A robot's cast base is hollow underneath, and its cables turn in that room. Design the cover that closes it from below.
- The base has a round recess in its sole, 460 mm across, with a flat ledge 9 mm above the floor. The opening inside the ledge is 424 mm.
- Seven M5 threads lie in the ledge on a 442 mm circle, at 45° steps; the place at 0° is empty.
- The base stands flat on a steel floor plate, so nothing may reach below its sole.
- Only the cables' own weight can rest on the cover.
- Water and dirt may come down the cable passage above, and must not collect.
- It is fitted once, before the robot is installed. Yearly need: 300.

With almost no load, a flat disc of 2 mm S235 is enough, cut by laser and painted. It is 456 mm across its four short flats and 456.8 mm between them, which leaves 1.6 to 2 mm all round in the recess and covers the full width of the ledge but for that gap.

Height decides the thickness. Of the 9 mm, an M5 cap head takes 5 and the sheet 2, so the heads stay 2 mm clear of the floor. That needs no counterbores or pressed dishes.

Seven 5.5 mm holes match the threads. A 10 mm hole in the middle lets whatever runs down the cable passage through the cover, but not out of the base: the sole and the floor plate shut in the 7 mm space below, where over a litre of water can collect. The base's designer is therefore asked for a groove in the sole, 10 mm wide and 5 mm deep, from the recess to the outer edge. The cover stays the same with it, but without it the water can't leave.

CAD program (FreeCAD, mm):

```python
"""Base cover. Its underside is drawn at z = 0, and lies 7 mm above the base's sole; the screws' level counts from the sole."""

import math
import FreeCAD as App
import Part
from FreeCAD import Vector

CENTRE = ((0, 0),)


def polar(radius, angle, centre=(0, 0)):
    return centre[0] + radius * math.cos(math.radians(angle)), centre[1] + radius * math.sin(math.radians(angle))


def circle(d, count, first=0, centre=(0, 0)):
    return tuple(polar(d / 2, first + 360 * k / count, centre) for k in range(count))


def square(size, r):
    """A square face about the origin, its corners rounded."""
    c = size / 2 - r
    arcs = []
    for k, centre in enumerate(((c, c), (-c, c), (-c, -c), (c, -c))):
        arcs.append([Vector(*polar(r, 90 * k + angle, centre), 0) for angle in (0, 45, 90)])
    edges = []
    for k, arc in enumerate(arcs):
        edges.append(Part.Arc(*arc).toShape())
        edges.append(Part.LineSegment(arc[2], arcs[(k + 1) % 4][0]).toShape())
    return Part.Face(Part.Wire(edges))


BASE_COVER_D, BASE_COVER_T = 458, 2
BASE_COVER_SCREWS = circle(442, 8)[1:]


def blank_of(face, thickness, *holes):
    """A flat blank; each set of holes is (diameter, places)."""
    blank = face.extrude(Vector(0, 0, thickness))
    drills = [Part.makeCylinder(d / 2, thickness + 2, Vector(x, y, -1)) for d, points in holes for x, y in points]
    return blank.cut(drills)


cover = blank_of(square(BASE_COVER_D - 2, r=BASE_COVER_D / 2 - 2), BASE_COVER_T,
                 (5.5, BASE_COVER_SCREWS), (10, CENTRE))  # drains what comes down the cable pipe

result = cover
Part.show(result)
```
